The front tendon of a small tension sensor, a 0.5 mm steel rope, hooks on here. The sensor's body has a front face 15.4 mm across, which is the datum. From it a central stub, 5.37 mm in diameter, stands 3.4 mm forward. The stub has a 90° dimple, 1.6 mm wide, in its side, 2.1 mm in front of the datum, and a 2 mm hole in its end that takes the rope's crimped ferrule (1.8 mm across, 2 mm long). This part passes the pull, 18 N in use and 30 N in a fault, to the stub only and must stay 0.2 mm clear of the face. It has to come off with the rope still on it, by one M2x5 cone-point screw. Twenty a year.

The rope pulls the plate away from the stub, so the screw's cone carries the load into the dimple. The plate seats on the stub's end and stays clear of the ring. Its bore is 5.4 mm wide and 3.2 mm deep. On a 3.4 mm stub that leaves the 0.2 mm gap without any adjustment.

The plate is 4 mm thick, which leaves a 0.8 mm web in front of the bore for the ferrule to pull on. At 30 N the web shears at 30/(π × 1.8 × 0.8) = 6.6 MPa. The rope's hole is 0.7 mm, flared to 1.1 mm at the front.

The screw's hole enters from the rim at mid-thickness, 2.2 mm in front of the datum. The dimple lies 0.1 mm further back, so the cone draws the plate home. At 15.4 mm diameter the plate is flush with the body, and the 5 mm screw sits below its rim. It is turned from aluminium 7075 and anodised.

The part in build123d (millimetres):

```python
"""Sensor plate. It seats on the end of the spring body's stub, which sets the gap in which it works. Slacken its screw, and it comes off with the front tendon.

x runs from the plate's front face back toward the body, whose front face, the datum, lies at x = 4.2."""

from build123d import *

wire_hole_d, wire_mouth_d = 0.7, 1.1
sensor_d = 15.4
sensor_edge = 0.3
plate_t = 4
stub_d = 5.4
stub_edge = 0.2
grub_d = 2
ferrule_web = 0.8


def half_section(*corners):
    """The half section of a round piece, from corners (x, diameter)."""
    with BuildSketch() as section:
        with BuildLine():
            Polyline(*[(x, d / 2) for x, d in corners], close=True)
        make_face()
    return section.sketch


def ring_section(x0, x1, bore, d):
    return half_section((x0, bore), (x1, bore), (x1, d), (x0, d))


def facing(point, way):
    """A plane on a surface, for a hole that goes in against way."""
    return Plane(point, z_dir=way)


with BuildPart() as plate:
    revolve(ring_section(0, plate_t, wire_hole_d, sensor_d), Axis.X)
    chamfer(plate.edges().filter_by(GeomType.CIRCLE).group_by(SortBy.RADIUS)[-1], sensor_edge)
    with Locations(facing((plate_t, 0, 0), (1, 0, 0))):
        CounterSinkHole(stub_d / 2, stub_d / 2 + stub_edge, plate_t - ferrule_web, 90)
    with Locations(facing((0, 0, 0), (-1, 0, 0))):
        CounterSinkHole(wire_hole_d / 2, wire_mouth_d / 2, ferrule_web, 90)
    with Locations(facing((plate_t / 2, sensor_d / 2, 0), (0, 1, 0))):
        Hole(grub_d / 2, sensor_d / 2)

result = plate.part
```
